A plastic lid closes the largest joints of our robot, and it needs a seal to IP54 against carton dust and splashes.

The lid sits on the cut edge of a round aluminium housing. The housing is Ø150 outside and Ø142.8 inside at that height, and the cut is tilted 16° from square to its axis. The lid has a step that leaves 2 mm for the seal when closed.

Six M3 screws pull the lid down along the housing's axis. They take only 0.4 Nm, because the lid is plastic, so the seal must give way easily. The housing's edge is powder coated and not perfectly flat. Dealers open the lid for service and expect to close it again with the same seal. 1,200 a year.

A round housing cut at 16° has an oval edge: 150 mm across and 150 / cos 16° = 156 mm along the slope. The gasket copies that edge, about 3.6 mm wide, so it neither hangs into the housing nor shows outside.

Six small screws in a plastic lid can't squeeze solid rubber evenly over this length. Closed-cell foam yields under little force, evens out the coated edge and soaks up no water. It is 3 mm thick and is pressed to 2 mm, a third of its height, which leaves enough spring to close again after service.

Being flat, it can be cut from sheet with a steel-rule die. That tool is cheap, which suits 1,200 a year; a moulded profile would need a mould for each lid size. A cord in a groove would need a wider edge than the housing has.

The part in FreeCAD (millimetres):

```python
"""Large lid gasket."""

import math
import FreeCAD as App
import Part
from FreeCAD import Vector


def cos(angle):
    return math.cos(math.radians(angle))


GASKET = 3

r = 75
tilt = 16
wall = 4


def board_recess(r, wall):
    return r - wall + 0.4


def gasket_radii(r, wall):
    return r, board_recess(r, wall)


def elliptic_plate(radius):
    ellipse = Part.Ellipse(Vector(0, 0, 0), radius / cos(tilt), radius)
    return Part.Face(Part.Wire(ellipse.toShape())).extrude(Vector(0, 0, GASKET))


outside, inside = gasket_radii(r, wall)

result = elliptic_plate(outside).cut(elliptic_plate(inside))
Part.show(result)
```
